The 36 mm load cable of an outdoor generator set enters from below through a 4 mm steel deck, sealed by an M50 x 1.5 gland with a 10 mm long thread and a cap nut that starts 12 mm beyond its seat. This part joins gland and deck, in a welded skid of which 300 a year are built. The deck's folded end lip hangs 31 mm below its underside, 55 mm from the cable's axis, and a fuel tank's wall stands 54 mm away on the other side; the electrician has to turn the cap nut with a spanner from the open end, past the lip.

Screwed straight into the deck, the gland would have its cap nut behind the lip, where no spanner gets at it. The socket lowers it. With a length of 24 mm, the nut starts 24 + 12 = 36 below the deck, 5 mm under the lip's edge.

It is a plain ring turned from S235 hollow bar, which wastes little metal on such a large bore and welds readily to the deck. The outside is 60, so 5 mm of wall remains outside the thread, and 24 mm stays free to the tank.

The bore is 48.5 right through. From the mouth, 14 mm of it is threaded M50 x 1.5, so the gland's 10 mm thread seats before it runs out. The mouth's outer edge has a 1 mm chamfer. Bore, thread and face are done in one chucking, which keeps the gland's seat square to its thread. The socket is powder coated with the skid, with a plug in its thread: a coat of 0.06 mm on the flanks would narrow the pitch diameter by 4 x 0.06 = 0.24 mm, and the gland would not go in.

The part in FreeCAD (millimetres):

```python
"""Gland socket M50, drawn upside down: z = 0 is the deck's underside, and z points down to the mouth."""

import FreeCAD as App
import Part
from FreeCAD import Vector

GLAND_PITCH, GLAND_THREAD, GLAND_SOCKET_D, GLAND_SOCKET_L = 1.5, 14, {50: 60, 25: 35}, 24


def boss(diameter, length, thread):
    socket = Part.makeCylinder(diameter / 2, length)
    top = [e for e in socket.Edges if e.BoundBox.ZMin > length - 0.01]
    socket = socket.makeChamfer(1, top)
    return socket.cut(Part.makeCylinder(thread / 2, length))


size = 50

socket = boss(GLAND_SOCKET_D[size], GLAND_SOCKET_L, size - GLAND_PITCH)
entry = Part.makeCylinder(size / 2, GLAND_THREAD, Vector(0, 0, GLAND_SOCKET_L - GLAND_THREAD))
socket = socket.cut(entry)  # entry thread, EN 60423

result = socket.removeSplitter()
Part.show(result)
```
